This is the small gear on the motor of a toy drone's rotor drive. It turns at up to 45,000 rpm and passes 0.88 mN m at peak.

Take the top of the motor can as zero height. The motor's plain steel shaft is 1.0 mm across and ends at 5.0; a boss on the can reaches 0.5. The mating wheel is acetal: 37 teeth, module 0.3, 20 degrees, profile shift -0.4, 11.4 mm across its tips. Its teeth lie between 2.0 and 3.8, and its axis is 6.9 mm from the motor's.

The pinion is pushed on in assembly and must stay put without adhesive. The shaft has no flat or knurl. The drive is open to dust but runs dry. Quantity: 400,000 a year.

Centres and wheel leave one answer for the teeth: 2 x 6.9 / 0.3 - 37 = 9. So few teeth would be badly undercut, so the profile is shifted by +0.4, which matches the wheel's -0.4. The tips measure 3.45 mm.

Tooth load is only 0.88 / 1.35 = 0.65 N, so a moulded plastic gear will do. PA6 is chosen because unlike plastics wear better against each other than acetal on acetal.

Grip on a smooth shaft is the harder part. A plain tight bore would stretch the hub and could split it. This bore is 0.91 mm with six flutes: the lands between them crush on the shaft, and 0.5 mm of sound wall remains between flute and tooth root. A cone at the lower mouth starts it on the shaft.

It is 3.6 long, twice the wheel's face, for length of grip and so that height errors don't matter.

The model, in CadQuery:

```python
"""Pinion, on the motor's axis. The top of the motor can lies at z = 29, so the pinion stands from 1.4 to 5.0 above it."""

from math import acos, cos, pi, radians, sin, tan
import cadquery as cq

MODULE = 0.3
PINION_TEETH = 9
SHIFT = 0.4
BACKLASH = 0.08
MOTOR_SHAFT_D = 1
PINION_BORE = (0.91, 6, 0.14, 0.42)  # bore, and the flutes' number, radius and distance: a plain shaft crushes the lands between them, and leaves the hub whole
PINION_Z, PINION_FACE = 30.4, 3.6


def fluted(z, height, bore, flutes, flute_r, flute_at):
    return (
        cq.Workplane("XY", origin=(0, 0, z))
        .circle(bore / 2)
        .extrude(height)
        .polarArray(flute_at, 0, 360, flutes)
        .circle(flute_r)
        .extrude(height)
    )


def teeth(z, height, count, shift, addendum):
    """Involute teeth of 20 degrees; one of them points along +x."""
    pressure = radians(20)
    pitch = MODULE * count / 2
    base, tip, root = pitch * cos(pressure), pitch + MODULE * (addendum + shift), pitch - MODULE * (1.35 - shift)
    involute = lambda a: tan(a) - a
    thick = MODULE * (pi / 2 + 2 * shift * tan(pressure)) - BACKLASH / 2
    half = lambda r: thick / (2 * pitch) + involute(pressure) - involute(acos(min(base / r, 1)))
    middle = (2 * base + tip) / 3

    def at(r, side, n):
        angle = 2 * pi * n / count + side * half(r)
        return r * cos(angle), r * sin(angle)

    outline = cq.Workplane("XY", origin=(0, 0, z)).moveTo(*at(root, -1, 0))
    for k in range(count):
        outline = (
            outline.lineTo(*at(base, -1, k))
            .threePointArc(at(middle, -1, k), at(tip, -1, k))
            .lineTo(*at(tip, 1, k))
            .threePointArc(at(middle, 1, k), at(base, 1, k))
            .lineTo(*at(root, 1, k))
        )
        if k < count - 1:
            outline = outline.lineTo(*at(root, -1, k + 1))
    return outline.close().extrude(height)


def lead_in(d, low):
    """The cone at the lower mouth of a bore."""
    length, tip_r = 0.35, (d - 0.1) / 2
    return cq.Workplane(obj=cq.Solid.makeCone(tip_r + length * tan(radians(30)), tip_r, length, cq.Vector(0, 0, low - 0.05)))


def make_pinion():
    pinion = teeth(PINION_Z, PINION_FACE, PINION_TEETH, SHIFT, 0.85)
    # fluted bore
    pinion = pinion.cut(fluted(PINION_Z, PINION_FACE, *PINION_BORE))
    return pinion.cut(lead_in(MOTOR_SHAFT_D - 0.02, PINION_Z))


result = make_pinion()
```
